Buyers use a touchscreen that stands up beside the roof's edge. Its back, its mounting plate and its lead are exposed to rain and fingers. Please design the cover, 1,000 a year.

The datum is the middle of the screen's front face, with y running back and z up. The screen's body is 294 mm wide, 200 mm high and 18 mm deep, and its four corners are rounded by 5 mm. Behind it a plate 100 mm wide rises to z = 90, between y = 52 and 57, and its screw heads reach y = 61. The roof's edge is a round of 200 mm radius, with its centre at y = 217, z = -146. It is painted plastic and must not be scratched. The lead leaves downward, through the roof behind the screen, and water must be able to run out. The cover carries no load beyond a hand's push.

The cover is a folded box, open at the front and at the foot. I use 1.52 mm 5052 sheet, which stands a hand's push, does not rust, and needs only folding at this volume.

Two cheeks wrap the screen with 0.1 mm a side for glue, and the top rests on it. All three start 5 mm ahead of its face, so the rim hides the joint. Buyers reach for the screen there, and plain cut sheet would meet them with sharp edges and two sharp lower corners, so the rim's edges are broken by 0.4 mm and these corners rounded by 5 mm. The top runs level to y = 69, past the plate's screw heads, and passes 10 mm above the plate. There it folds down at about 61° toward the roof and ends 5 mm above it. The cheeks follow it back and are cut to the roof's round with 3 mm of air. 0.5 mm would be too little: 40 K of sun moves the plastic roof's side out by 530 × 0.00008 × 40 = 1.7 mm, but the aluminium frame that holds the screen by only 0.5 mm, so the gap closes by 1.2 mm and the cheeks would scratch the paint. Of the 3 mm, 1.8 mm are left. The open foot lets out water, and the lead goes down into the roof under cover.

The part in CadQuery (millimetres):

```python
"""Screen hood. The middle of the screen's front face, the brief's datum, lies at (0, -547, 1538) here."""

import cadquery as cq

SHEET = 1.52
BOND = 0.1  # glue line
EDGE_BREAK = 0.4  # chamfer on cut edges that a hand meets
HALF = 530
ROOF = 1592
SHOULDER = 200
SCREEN_Y = -547
SCREEN_Z = 1538
SCREEN_W = 294
SCREEN_H = 200

half, top, foot = SCREEN_W / 2 + SHEET + BOND, SCREEN_Z + SCREEN_H / 2 + SHEET, SCREEN_Z - SCREEN_H / 2
front, knee, back, heel = SCREEN_Y - 5, -478, -438, 1566

# rim: a sheet folded over the top and sides of the screen
base = cq.Workplane("XY", origin=(0, front, foot))
depth = knee - 4 - front
inside = (
    base.box(2 * (half - SHEET), depth, top - SHEET - foot, centered=(True, False, False))
    .edges("|Y and >Z")
    .fillet(SHEET)
)
rim = (
    base.box(2 * half, depth, top - foot, centered=(True, False, False))
    .edges("|Y and >Z")
    .fillet(2 * SHEET)
    .cut(inside)
)

# top sheet, bent down at the knee
slope = cq.Vector(knee - back, top - heel, 0).normalized()
inner_knee = knee - SHEET * slope.y / (1 - slope.x)
cover = (
    cq.Workplane("YZ")
    .polyline(
        [
            (back, heel),
            (knee, top),
            (front, top),
            (front, top - SHEET),
            (inner_knee, top - SHEET),
            (back - SHEET * slope.y, heel + SHEET * slope.x),
        ]
    )
    .close()
    .extrude(half - 3 * SHEET, both=True)
    .edges(cq.selectors.NearestToPointSelector((0, knee, top)))
    .fillet(2 * SHEET)
    .edges(cq.selectors.NearestToPointSelector((0, inner_knee, top - SHEET)))
    .fillet(SHEET)
)

cheek = (
    cq.Workplane("YZ", origin=(half - SHEET, 0, 0))
    .polyline(
        [
            (knee - 4, foot),
            (knee - 4, top - 6),
            (knee + 5, top - 6),
            (back + 6, heel - 7),
            (back + 6, foot),
        ]
    )
    .close()
    .extrude(SHEET)
)

hood = rim.union(cover).union(cheek).union(cheek.mirror("YZ"))
hood = hood.faces("<Y").edges("<Z").fillet(5)  # the rim's lower corners
hood = hood.faces("<Y").edges("not <Z").chamfer(EDGE_BREAK)  # it runs on round these corners and along the foot

# the roof's rounded shoulder, with room for the plastic roof to grow in the sun
shoulder = (
    cq.Workplane("YZ")
    .center(SHOULDER - HALF, ROOF - SHOULDER)
    .circle(SHOULDER + 3)
    .extrude(SCREEN_W, both=True)
)

result = hood.cut(shoulder)
```
